Twelve wheels on a toy tank each need something to turn on that also keeps them on the hull: 1,200,000 a year.

Measure outward from the end of the hull's plastic stub. The stub has a hole 1.48 across and 5.8 deep. The wheel's hub is 4.3 long with a 1.7 bore, and should sit from 0.15 to 4.45. Its outer end is a flat boss, 3.1 across. The wheel must spin freely, with about 0.15 of play at each end. Nothing may stand further out than 5.5, where the skirt begins.

Worst load: a child presses the tank onto the table, and one wheel takes 10 N across its axis, possibly at the outer end of its bore. The wheel may also be pulled outward by fingers. Indoor use, damp hands.

At 1.2 million a year this is a headed pin: formed from wire in two blows, with no chips, where turning would cut away most of the bar to leave a head.

The shank is 1.5 across, which leaves 0.2 in the wheel's bore. It is 10.3 long under the head: 4.6 for the wheel with its play, and 5.7 in the stub's 5.8 hole. The tip is knurled and tapers over the last 0.3, so it starts straight in the 1.48 hole and then grips the plastic.

With 10 N at the outer end of the bore, 4.45 from the stub, bending is 10 x 4.45 / 0.331 = 134 MPa, which headed C10C carries easily.

The head is 2.8 across, within the wheel's 3.1 boss, and 0.7 thick, so it ends at 5.3, inside the skirt. Its edge is rounded 0.35 for fingers. Nickel plating keeps off rust.

The part in build123d (millimetres):

```python
"""Hub pin."""

from functools import cache
from build123d import *

AXLE = 1.5
HUB_HEAD_D = 2.8
HUB_HEAD = 0.7
HUB_PIN_LENGTH = 10.3


def outline(points, r=0):
    with BuildSketch() as sketch:
        Polygon(*points, align=None)
        if r:
            fillet(sketch.vertices(), r)
    return sketch.sketch


def turned(points, place=Location(), mode=Mode.ADD):
    """Revolves a section of (radius, z) points about z."""
    add(place * revolve(Plane.XZ * outline(points), Axis.Z, mode=Mode.PRIVATE), mode=mode)


@cache
def make_hub_pin():
    """The head bears on z = 0; the tip is knurled."""
    r, head = AXLE / 2, HUB_HEAD_D / 2
    with BuildPart() as pin:
        turned([(0, HUB_HEAD), (0, -HUB_PIN_LENGTH), (r - 0.15, -HUB_PIN_LENGTH), (r, 0.3 - HUB_PIN_LENGTH), (r, 0), (head, 0), (head, HUB_HEAD)])
        fillet(pin.edges().filter_by(GeomType.CIRCLE).sort_by(Axis.Z)[-1], 0.35)
    return pin.part


result = make_hub_pin()
```
